Rear cover of a 75 mm air turbine: it passes air in, lets exhaust out and feeds a thrust bearing. Zero is its rear face, on a plastic body.

The housing's face is at z 6, with a 56 mm bore. Jet slots there run from z 6 to 10, but must blow only above z 7.5. The wheel, 52 mm across, starts at z 7.04; its air leaves near radius 25. A thrust ring, 44.55 mm across and 2 mm thick, has its face at z 7 and orifices at radius 19.8. A 25.4 mm flange passes through the centre.

Holes, radius/angle:
- drive 6 mm: 32/45, 32/225
- brake 5 mm: 32/178
- bearing air 4 mm: 32/195
- 5 mm: 33/122, 33/302
- 2.7 mm: 33/62
- speed signal 3 mm: 17/0, 17/30
- M4: 33.5/22, 33.5/152, 33.5/275
- M3 x 10 to the housing: 33.5/5, 95, 165, 240, 315
- 3 mm pin: 33.5/325

The body takes the exhaust away by three 8 mm ducts in its face: 26/3, 24/135, 23.5/214. The plate must open onto all three.

Air is 6 bar; 300 a year.

The plate must be flat, true to the housing and cheap to drill, so I turn it from 6061-T6 and mill the slots.

A register of 55.95 mm centres it in the housing and rises to z 7.5. There it is the floor of the jets, so they blow into the wheel and not under it.

Exhaust leaves by three curved slots, 4 mm wide, at radius 25. A ring groove of the same width, 1.6 mm deep, joins them, so that air can leave wherever the wheel stands.

The thrust ring sits in a 44.6 mm seat at z 5, over a groove 2 mm wide and 1.5 mm deep that feeds its orifices. One radial hole at 195° crosses the bearing-air port and runs between two slots to that groove; its mouth is tapped M3 for a plug.

The M3 heads sink into 3.3 mm counterbores, so the rear face lies flat on the body.

The part in FreeCAD (millimetres):

```python
"""Back plate."""

import FreeCAD as App
import Part
from FreeCAD import Vector
from math import atan2, cos, degrees, dist, hypot, radians, sin, tan

CLOSE = 0.05
PIN_GRIP = 0.02
EDGE = 0.3
POINT = 0.5 / tan(radians(59))  # length of a drill's point, in diameters
COARSE = {1.6: 0.35, 3: 0.5, 4: 0.7, 6: 1}
CLEARANCE = {3: 3.4, 4: 4.5, 6: 6.6}
COUNTERBORE = {3: 6, 4: 7.5, 6: 13}
PATTERN_CLOCK = 105
DRIVE_PORTS, BRAKE_PORT, BEARING_PORT, SENSE_PORT = [(32, 60), (32, 240)], (32, 287), (32, 270), (33, 43)
MICROPHONE_PORTS, COMPENSATION_PORTS = [(17, 75), (17, 105)], [(33, 163), (33, 343)]
TURBINE_SCREWS, TURBINE_PIN = [(33.5, 83), (33.5, 190), (33.5, 313)], (33.5, 140)
PLATE_SCREWS = [(33.5, angle) for angle in (10, 100, 150, 225, 300)]
EXHAUST_R, EXHAUST_W, EXHAUST_ANGLES, EXHAUST_ARC = 25, 4, (90, 210, 330), 86
TURBINE_D = 75
BACK_PLATE_T = 6
BACK_PLATE_BORE = 25.5
TURBINE_SCREW = 4
PLATE_SCREW = 3
PLATE_GRIP = 2.7
SMALL_PIN_D = 3
SENSE_D = 2.7
MICROPHONE_D = 3
REAR_PAD = 7
REGISTER_D, JET_FLOOR, COLLECTOR_FLOOR = 56, 7.5, 5.2  # the back plate's register in the housing, its top, and the exhaust's ring groove
THRUST_FEED_R, THRUST_GROOVE_W, THRUST_GROOVE_DEPTH, PLUG_D, PLUG_L = 20.4, 2, 1.5, 3, 3
THRUST_RING_D = 44.6
THRUST_RING_T = 2
PAD_RELIEF = 0.2
UP = (0, 0, 1)


def polar(r, angle):
    return r * cos(radians(angle)), r * sin(radians(angle))


def port(r, angle, aside=0):
    """A place in the port pattern, as x and y across the spindle."""
    return polar(hypot(r, aside), PATTERN_CLOCK - angle - degrees(atan2(aside, r)))


def contour(corners):
    """The corners with their chamfers worked out, as (r, z)."""
    corners, points = [(*c, 0)[:3] for c in corners], []
    for before, c, after in zip(corners[-1:] + corners, corners, corners[1:] + corners[:1]):
        r, z, chamfer = c
        if not chamfer:
            points.append((r, z))
            continue
        for other in (before, after):
            share = chamfer / dist(c[:2], other[:2])
            points.append((r + (other[0] - r) * share, z + (other[1] - z) * share))
    return points


def turned(points):
    """The solid turned about Z from a closed outline of (r, z) points."""
    outline = Part.makePolygon([Vector(r, 0, z) for r, z in points + points[:1]])
    return Part.Face(outline).revolve(Vector(0, 0, 0), Vector(0, 0, 1), 360)


def drilled(at, along, d, depth, wider=None):
    """What a drill takes away, and the tap or reamer after it, given as its diameter and depth."""
    r, steps = d / 2, [(0, 0)]
    if wider:
        wide, deep = wider[0] / 2, wider[1]
        steps += [(wide, 0), (wide, deep), (r, deep)]
    else:
        steps += [(r, 0)]
    steps += [(r, depth), (0, depth + d * POINT)]
    cutter = turned(steps)
    cutter.Placement = App.Placement(Vector(*at), App.Rotation(Vector(0, 0, 1), Vector(*along)))
    return cutter


def reamed(at, along, d, depth):
    return drilled(at, along, round(d - 0.2, 1), depth + 0.5, (d, depth + 0.4))


def inward(r, angle, z):
    """Start and direction of a radial hole."""
    return (*polar(r, angle), z), (*polar(-1, angle), 0)


def exhaust_slot(angle):
    """A round-ended slot along the exhaust's arc, with its middle at the angle."""
    start, end = angle - EXHAUST_ARC / 2, angle + EXHAUST_ARC / 2
    inner, outer = EXHAUST_R - EXHAUST_W / 2, EXHAUST_R + EXHAUST_W / 2

    def at(r, a):
        return Vector(*polar(r, a), 0)

    start_tip = at(EXHAUST_R, start) + at(EXHAUST_W / 2, start - 90)
    end_tip = at(EXHAUST_R, end) + at(EXHAUST_W / 2, end + 90)
    wire = Part.Wire([
        Part.Arc(at(outer, start), at(outer, angle), at(outer, end)).toShape(),
        Part.Arc(at(outer, end), end_tip, at(inner, end)).toShape(),
        Part.Arc(at(inner, end), at(inner, angle), at(inner, start)).toShape(),
        Part.Arc(at(inner, start), start_tip, at(outer, start)).toShape(),
    ])
    return Part.Face(wire).extrude(Vector(0, 0, REAR_PAD))


THRUST_SEAT, PAD_RIM = REAR_PAD - THRUST_RING_T, REAR_PAD - PAD_RELIEF
REGISTER_R, COLLECTOR_R = (REGISTER_D - CLOSE) / 2, EXHAUST_R + EXHAUST_W / 2
THRUST_GROOVE_FLOOR = THRUST_SEAT - THRUST_GROOVE_DEPTH
BACK_PLATE_SECTION = [
    (BACK_PLATE_BORE / 2, 0, EDGE), (TURBINE_D / 2, 0, EDGE), (TURBINE_D / 2, BACK_PLATE_T, EDGE), (REGISTER_R, BACK_PLATE_T), (REGISTER_R, JET_FLOOR, EDGE),
    # the exhaust's ring groove
    (COLLECTOR_R, JET_FLOOR), (COLLECTOR_R, COLLECTOR_FLOOR), (COLLECTOR_R - EXHAUST_W, COLLECTOR_FLOOR), (COLLECTOR_R - EXHAUST_W, PAD_RIM),
    (THRUST_RING_D / 2, PAD_RIM), (THRUST_RING_D / 2, THRUST_SEAT),
    # the thrust feed groove
    (THRUST_FEED_R + THRUST_GROOVE_W / 2, THRUST_SEAT), (THRUST_FEED_R + THRUST_GROOVE_W / 2, THRUST_GROOVE_FLOOR),
    (THRUST_FEED_R - THRUST_GROOVE_W / 2, THRUST_GROOVE_FLOOR), (THRUST_FEED_R - THRUST_GROOVE_W / 2, THRUST_SEAT),
    (BACK_PLATE_BORE / 2, THRUST_SEAT),
]
TURBINE_PORTS = [
    *((p, 6) for p in DRIVE_PORTS), (BRAKE_PORT, 5), (BEARING_PORT, 4), (SENSE_PORT, SENSE_D), *((p, MICROPHONE_D) for p in MICROPHONE_PORTS), *((p, 5) for p in COMPENSATION_PORTS),
]
BACK_PLATE_RECESSES = [  # flat-bottomed, from the back
    Part.makeCylinder(COUNTERBORE[PLATE_SCREW] / 2, BACK_PLATE_T - PLATE_GRIP, Vector(*port(*p), 0)) for p in PLATE_SCREWS
]
PLUG_ANGLE = PATTERN_CLOCK - BEARING_PORT[1]
BACK_PLATE_HOLES = [
    *(drilled((*port(*p), 0), UP, d, REAR_PAD + 0.5) for p, d in TURBINE_PORTS),
    *(drilled((*port(*p), 0), UP, CLEARANCE[PLATE_SCREW], REAR_PAD) for p in PLATE_SCREWS),
    *(drilled((*port(*p), 0), UP, TURBINE_SCREW + 0.2, REAR_PAD) for p in TURBINE_SCREWS),
    reamed((*port(*TURBINE_PIN), 0), UP, SMALL_PIN_D - PIN_GRIP, REAR_PAD),
    drilled(*inward(TURBINE_D / 2, PLUG_ANGLE, BACK_PLATE_T / 2), PLUG_D - COARSE[PLUG_D], TURBINE_D / 2 - THRUST_FEED_R + 0.6, (PLUG_D, PLUG_L + 0.4)),
]

plate = turned(contour(BACK_PLATE_SECTION))
plate = plate.cut([exhaust_slot(PATTERN_CLOCK - angle) for angle in EXHAUST_ANGLES])
plate = plate.cut(BACK_PLATE_RECESSES)
plate = plate.cut(BACK_PLATE_HOLES)

result = plate
Part.show(result)
```
